A 60 W diaphragm pump on a spray drone is screwed to a moulded nylon floor only 1.8 mm thick, and something must lie between the two so that the hard foot doesn't chatter on the floor or bend it to its own shape. The foot is 69 x 50 mm, with four M4 threads, 8.5 mm deep, on a rectangle of 55 x 36 mm centred on it. M4 x 12 screws come up through the floor and need at least 6 mm of thread. Water, spray and cleaning agents reach the place. Quantity: 2,000 a year.

The floor is thin and never quite flat, so the layer between has to yield and fill. EPDM rubber does so and stands up to water and most farm chemicals.

Thickness follows from the screws. With 3 mm of rubber, 12 - 1.8 - 3 = 7.2 mm of screw enters the pump: more than the 6 mm needed, and short of the thread's 8.5 mm end. The screws still bridge the rubber, so it quietens the pump rather than isolating it.

The pad is 73 x 54 mm, 2 mm larger than the foot on every side, so the foot's hard edge never rests on nylon even if the pad is laid a little off. Four 4.5 mm holes pass the screws and also locate it. Being flat, it is cut from sheet on a steel-rule die.

The model, in build123d:

```python
"""Pump pad. The centre of the pad and of the pump's foot is at x = -17.5, y = 0; z runs up from the floor to the foot."""

import math
from build123d import *

def tan(degrees):
    return math.tan(math.radians(degrees))


def both(*points):
    """Each point on the left and on the right."""
    return [(x, side * y) for x, y in points for side in (-1, 1)]


def mirrored(half):
    """A whole outline from the corners of one side."""
    return [(x, -y, *rest) for x, y, *rest in half] + half[::-1]


def oblong(x0, x1, half, r):
    return mirrored([(x0, half, r), (x1, half, r)])


PUMP_FEET = both((-45, 18), (10, 18))
PUMP_PAD_T = 3


def outline(corners, inset=0.0):
    """A closed wire through corners (x, y, radius), given anticlockwise, and moved inward by inset."""
    ends, edges = [], []
    for before, (x, y, *radius), after in zip(corners[-1:] + corners, corners, corners[1:] + corners[:1]):
        u, v = (Vector(x, y) - Vector(*before[:2])).normalized(), (Vector(*after[:2]) - Vector(x, y)).normalized()
        turn, inward = math.atan2(u.cross(v).Z, u.dot(v)), Vector(-u.Y - v.Y, u.X + v.X).normalized()
        corner = Vector(x, y) + inward * (inset / math.cos(turn / 2))
        r = math.copysign(radius[0], turn) - inset if radius else 0
        ends.append((corner - u * (r * math.tan(turn / 2)), corner + inward * (r / math.cos(turn / 2) - r), corner + v * (r * math.tan(turn / 2))))
    for (start, middle, end), following in zip(ends, ends[1:] + ends[:1]):
        edges += [Edge.make_three_point_arc(start, middle, end)] if (end - start).length > 1e-6 else []
        edges.append(Edge.make_line(end, following[0]))
    return Wire(edges)


def peg(d, z0, z1, draft=0.0, xy=(0, 0)):
    """A round boss or hole of diameter d at z0, drawn in by draft degrees on its way to z1."""
    plane, h = Plane((*xy, z0), x_dir=(1, 0, 0), z_dir=(0, 0, z1 - z0)), abs(z1 - z0)
    return Solid.make_cone(d / 2, d / 2 - h * tan(draft), h, plane) if draft else Solid.make_cylinder(d / 2, h, plane)


def cut(*solids):
    add(list(solids), mode=Mode.SUBTRACT)


corners = oblong(-54, 19, 27, 6)
thickness = PUMP_PAD_T
holes = PUMP_FEET
d = 4.5

with BuildPart() as part:
    extrude(Face(outline(corners)), thickness)
    for xy in holes:
        cut(peg(d, 0, thickness, xy=xy))

result = part.part
```
